A jib arm is swung by hand round a column. At each end of its swing, a pin under the arm meets a cushioned stop on a flat steel flange. This part is the stop's firm core.

Measured up from the flange's face:
- An M12 bolt, tightened to about 38 kN, stands square to the flange through a 13.5 mm hole and holds the part down.
- A polyurethane buffer ring sits round the part: 25 mm bore, 36 mm outside, 30 mm high. It must not slip off or be crushed by the bolt's head.
- The pin is 24 mm thick and reaches down to 12 mm.
- The arm's underside passes at 47 mm, and the bolt's head takes 7.5 mm of that.

A person leaning on the arm's end presses the pin against the stop with 3.9 kN. The hall is dry. We need 200 a year.

The pin pushes sideways, on average 21 mm above the flange, so the stop must resist 3,900 x 0.021 = 82 N m. A bare M12 bolt would see over 800 MPa from that. A wide sleeve clamped under the bolt's head carries it instead.

With 26 mm outside and a 13.5 mm bore, the foot starts to lift at about 38 kN x 4.0 mm = 150 N m, so it stays shut.

The 26 mm also stretches the buffer's 25 mm bore by 1 mm, which holds the ring without glue. The sleeve is 34 mm high, 4 more than the ring, so the bolt clamps steel and leaves the ring free. With its head, the bolt ends at 41.5 mm, clear of the arm.

It is turned from C45 bar and zinc-plated. Chamfers of 0.5 mm on the outer edges help the ring on.

The model, in CadQuery:

```python
"""Stop sleeve."""

import cadquery as cq

CLEAR = {3: 3.4, 4: 4.5, 5: 5.5, 6: 6.6, 8: 9, 10: 11, 12: 13.5, 16: 18, 20: 22}
STOP_D = 26
STOP_H = 34

result = (
    cq.Workplane("XY")
    .circle(STOP_D / 2)
    .extrude(STOP_H)
    .faces("<Z or >Z")
    .edges()
    .chamfer(0.5)
    .cut(cq.Workplane("XY").circle(CLEAR[12] / 2).extrude(STOP_H))
)
```
